This part insulates the front half of a stator and guides its wires. Heights are from the stack's front face, positions from the motor's axis.

The stack is 43 mm long, with a 50 mm bore and twelve slots between 6.5 mm teeth. The slots run from 27 to 36 mm out, with 2.5 mm mouths that the winding needle passes. A second insulator enters from the rear; its liners reach 22.75 mm deep and end in a thin inner lip, 3 mm long.

Each tooth gets 32 turns of 0.7 mm wire. Three phases, fed from 140 V, each cross once round the front, and their ends meet on one 1.2 mm pin at (16.5, 37). The wires must not touch where they cross. The front bracket leaves 10 mm of height. Varnish is baked on afterwards. We build 12,000 motors a year.

PBT with 30% glass stands the baking and moulds into thin, stiff walls. One moulding combines a 1.2 mm end plate with twelve slot liners, 0.9 mm thick and open at the slot mouths for the needle.

The liners reach 22.75 mm down. With the rear ones that makes 45.5 mm in a 43 mm stack, so they lap by 2.5 mm and leave bare iron only at the slot mouths. Over the lap, mine thin to an outer lip of about 0.4 mm.

Cheeks 4.5 mm high keep the turns off the bore. Outside the coils stands a twelve-sided fence, 8 mm high and so inside the bracket's 10. Its notches are cut to three depths, which hold the crossovers at 2.5, 4.5 and 6.5 mm. Wires of 0.7 mm then pass each other 1.3 mm apart. The star pin presses into a blind hole in a boss, with 1.2 mm of solid plastic between it and the iron.

The model, in build123d:

```python
"""Insulator."""

import functools
import math
from build123d import *

SHEET = 0.5
SHEETS = 86  # nominal: the stack is counted to its height under the press, 43 +-0.25


def polar(radius, angle):
    return radius * math.cos(math.radians(angle)), radius * math.sin(math.radians(angle))


SLOTS = 12
HALF_SLOT = 180 / SLOTS
STATOR_BORE = 50
TOOTH_W, SHOE_AT, YOKE_AT, SLOT_MOUTH, SLOT_R = 6.5, 27, 36, 2.5, 0.5
LINER_PLAY, LINER_T, LINER_DRAFT = 0.1, 0.9, 0.5
LAP = 3
LAP_GAP = 0.5
LINER_FULL = (SHEETS * SHEET - LAP - LAP_GAP) / 2
LINER_L = LINER_FULL + LAP
LAP_INSET = 0.7  # of the outer lip's inside, from the iron
INSULATOR_T, INSULATOR_BORE = 1.2, 51
FENCE_AT = 36.4
FENCE_T = 1.1
FRONT_FENCE_H = 8
CHEEK_AT, CHEEK_T, CHEEK_W, CHEEK_H = 26.5, 1.2, 10.6, 4.5
WIRE_D = 0.65
PHASES = {"blue": ((210, 180, 0, 30), 1, 2.5), "grey": ((240, 270, 60, 90), 1, 4.5), "purple": ((300, 330, 150, 120), -1, 6.5)}
WIRE_NOTCH_W, WIRE_NOTCH_SIDE = 1.5, 10  # a wire passes the fence so many degrees beside its tooth
PIN_D = 1.2
PIN_PRESS = 0.05
PIN_BOSS_D, PIN_BOSS_H = 3.4, 4  # the holes are blind: 1.2 of solid plastic, and 5 along the surface, part a pin from the iron
STAR_AT = (16.5, 37)


def level(z):
    return Plane.XY.offset(z)


def slope(length, degrees):
    return length * math.tan(math.radians(degrees))


def half_section(points):
    """Half the section of a round piece, from (diameter, z) corners."""
    with BuildSketch(Plane.XZ) as section:
        with BuildLine():
            Polyline(*[(d / 2, z) for d, z in points], close=True)
        make_face()
    return section.sketch


def turned(*points):
    """A solid of revolution whose first and last corners are joined to the axis."""
    with BuildPart() as solid:
        revolve(half_section([(0, points[0][1]), *[p for p in points if p[0]], (0, points[-1][1])]), Axis.Z)
    return solid.part


def cone(d, start, end, angle):
    """d across at start, narrowing by the angle toward end."""
    return turned((d, start), (d - 2 * slope(abs(end - start), angle), end))


def drafted(outline, height, angle):
    """A prism on a level outline that narrows by its draft; height is signed."""
    pull = (0, 0, math.copysign(1, height))
    with BuildPart() as prism:
        extrude(outline, amount=abs(height), dir=pull)
        draft(prism.faces().sort_by(Axis.Z)[1:-1], Plane(outline.vertices()[0].center(), z_dir=pull), angle)
    return prism.part


def pad(radius, angle, length, width, z):
    """A rectangle whose length lies along a radius."""
    with BuildSketch(level(z)) as outline:
        with Locations(polar(radius, angle)):
            Rectangle(length, width, rotation=angle)
    return outline.sketch


def slot_corners(inset=0):
    """One winding slot about the x axis, from its mouth round the side of +y."""
    side = [Vector(u, -TOOTH_W / 2 - inset).rotate(Axis.Z, HALF_SLOT) for u in (SHOE_AT + inset, YOKE_AT - inset)]
    lip = (SHOE_AT + inset - SLOT_MOUTH / 2 * math.sin(math.radians(HALF_SLOT))) / math.cos(math.radians(HALF_SLOT))
    half = [(STATOR_BORE / 2 - 1.5, SLOT_MOUTH / 2), (lip, SLOT_MOUTH / 2), *[(p.X, p.Y) for p in side]]
    return [*half, ((YOKE_AT - inset) / math.cos(math.radians(HALF_SLOT)), 0), *[(x, -y) for x, y in reversed(half)]]


def slot_outline(inset=0, mouth=True):
    corners = slot_corners(inset)
    with BuildSketch() as slot:
        Polygon(*(corners if mouth else corners[1:-1]), align=None)
        if inset < LINER_T:
            fillet([v for v in slot.vertices() if abs(v.Y) > SLOT_MOUTH], SLOT_R)
    return slot.sketch


@functools.cache
def slot_cores(depth):
    """The twelve rooms for the coils inside an insulator's liners."""
    with BuildPart() as one:
        add(drafted(slot_outline(LINER_PLAY + LINER_T), -depth, LINER_DRAFT))
        extrude(slot_outline(LINER_PLAY + LINER_T), amount=INSULATOR_T)
    with BuildPart() as cores:
        with PolarLocations(0, SLOTS, HALF_SLOT):
            add(one.part)
    return cores.part


def fence_outline(radius, z):
    with BuildSketch(level(z)) as outline:
        RegularPolygon(radius, SLOTS, major_radius=False, rotation=HALF_SLOT)
    return outline.sketch


def insulator_frame(fence_h, pins, wire_notches):
    """What an insulator has above the stack's end at z = 0: plate, fence, cheeks and the pins' boss; a notch is (angle, the wire's height)."""
    (first, y), (last, _) = pins[0], pins[-1]
    cheek = drafted(pad(CHEEK_AT + CHEEK_T / 2, 0, CHEEK_T, CHEEK_W, INSULATOR_T), CHEEK_H - INSULATOR_T, 1)
    with BuildSketch() as boss:
        with Locations(((first + last) / 2, y)):
            if first == last:
                Circle(PIN_BOSS_D / 2)
            else:
                SlotCenterToCenter(last - first, PIN_BOSS_D)
                with Locations(((last - first) / 2, 0)):  # its near end runs into the fence
                    Rectangle(PIN_BOSS_D, 2 * PIN_BOSS_D, align=(Align.CENTER, Align.MAX))
    with BuildPart() as frame:
        extrude(fence_outline(FENCE_AT, 0), amount=fence_h, taper=LINER_DRAFT)
        add(drafted(boss.sketch, PIN_BOSS_H, 1))
        with Locations(((first + last) / 2, y)):
            Box(last - first + PIN_BOSS_D - 1, 3 * PIN_BOSS_D, INSULATOR_T, align=(Align.CENTER, Align.MAX, Align.MIN))
        add(drafted(fence_outline(FENCE_AT - FENCE_T + 0.1, fence_h), INSULATOR_T - fence_h, LINER_DRAFT), mode=Mode.SUBTRACT)
        Cylinder(INSULATOR_BORE / 2, 2 * fence_h, mode=Mode.SUBTRACT)
        with PolarLocations(0, SLOTS):
            add(cheek)
        for angle, height in wire_notches:
            add(drafted(pad(FENCE_AT - 0.3, angle, 3 * FENCE_T, WIRE_NOTCH_W, height - WIRE_D / 2 - 0.1), fence_h, -1), mode=Mode.SUBTRACT)
        with Locations(*pins):
            add(cone(PIN_D - PIN_PRESS, PIN_BOSS_H, INSULATOR_T, 0), mode=Mode.SUBTRACT)
            add(cone(PIN_D + 0.5, PIN_BOSS_H, PIN_BOSS_H - 0.4, 45), mode=Mode.SUBTRACT)
    return frame.part


def front_notches(teeth, way):
    """Where a phase's wire passes the front fence: out after its second coil, in before its third, and out to the star point."""
    to_star = math.copysign(1, math.degrees(math.atan2(STAR_AT[1], STAR_AT[0])) - teeth[3])
    return [tooth + side * WIRE_NOTCH_SIDE for tooth, side in zip(teeth[1:], (way, -way, to_star))]


@functools.cache
def make_insulator():
    """The front one. Its notches keep each phase's crossover at a height of its own; its liners end in the outer lip of the lap."""
    with BuildPart() as liner:
        add(drafted(slot_outline(LINER_PLAY, mouth=False), -LINER_L, LINER_DRAFT))
        with Locations((0, 0, -LINER_FULL)):
            add(drafted(slot_outline(LAP_INSET), -LAP, -LINER_DRAFT), mode=Mode.SUBTRACT)
    with BuildPart() as insulator:
        add(insulator_frame(FRONT_FENCE_H, [STAR_AT], [(angle, height) for teeth, way, height in PHASES.values() for angle in front_notches(teeth, way)]))
        with PolarLocations(0, SLOTS, HALF_SLOT):
            add(liner.part)
        add(slot_cores(LINER_FULL), mode=Mode.SUBTRACT)
    return insulator.part


result = make_insulator()
```
